- Turns a hand knob's rotation into travel on a small torch slide; 1,000 a year.
- Screw: M8 × 1.25, free-cutting steel, blackened.
- It sits in an aluminium saddle that is bored to suit it. Datum: the saddle's end face, on the screw's axis.
- The first 4 mm below that face must stay empty, because the screw's thread ends there at the end of travel.
- The saddle is at least 39 mm long. Bushes of 10 mm diameter lie 13 mm to each side of the axis, and at least 1.5 mm of saddle must remain toward them.
- Axial load 50 N in both directions; torque well under 1 N·m.
- Set by hand once per seam, with dust and hardly any oil.

A thread cut straight into the aluminium saddle would gall against a steel screw with little oil, so the nut is a separate brass sleeve. C360 turns and taps fast.

The bushes' edges are 8 mm from the axis. An outside diameter of 12 mm leaves 2 mm of saddle toward each bush, and 2 mm of brass round the M8 thread.

At 16 mm long it has 12.8 turns. Over so many, 50 N presses the flanks with well under 1 MPa, so wear will be slow.

The load comes from both directions and brings a little torque. The outside is knurled and 0.03 mm over the bore's size, and the nut is pressed in until its face is 4 mm below the saddle's. Chamfers at both ends start it straight, and no screw or flange is needed in the narrow space between the bushes.

CAD program (CadQuery, mm):

```python
"""Lead nut."""

import cadquery as cq

LEAD_IN = 0.5
LEAD_D = 8
NUT_D = 12
NUT_L = 16


def make_lead_nut():
    """Its seat is knurled. Z = 0 is the nut's upper face, 4 mm below the saddle's end face, and the nut reaches down from there."""
    r = (NUT_D + 0.03) / 2
    return (
        cq.Workplane("XZ")
        .polyline([(LEAD_D / 2, -NUT_L), (r - LEAD_IN, -NUT_L), (r, LEAD_IN - NUT_L), (r, -0.3), (r - 0.3, 0), (LEAD_D / 2, 0)])
        .close()
        .revolve(360, (0, 0, 0), (0, 1, 0))
    )


result = make_lead_nut()
```
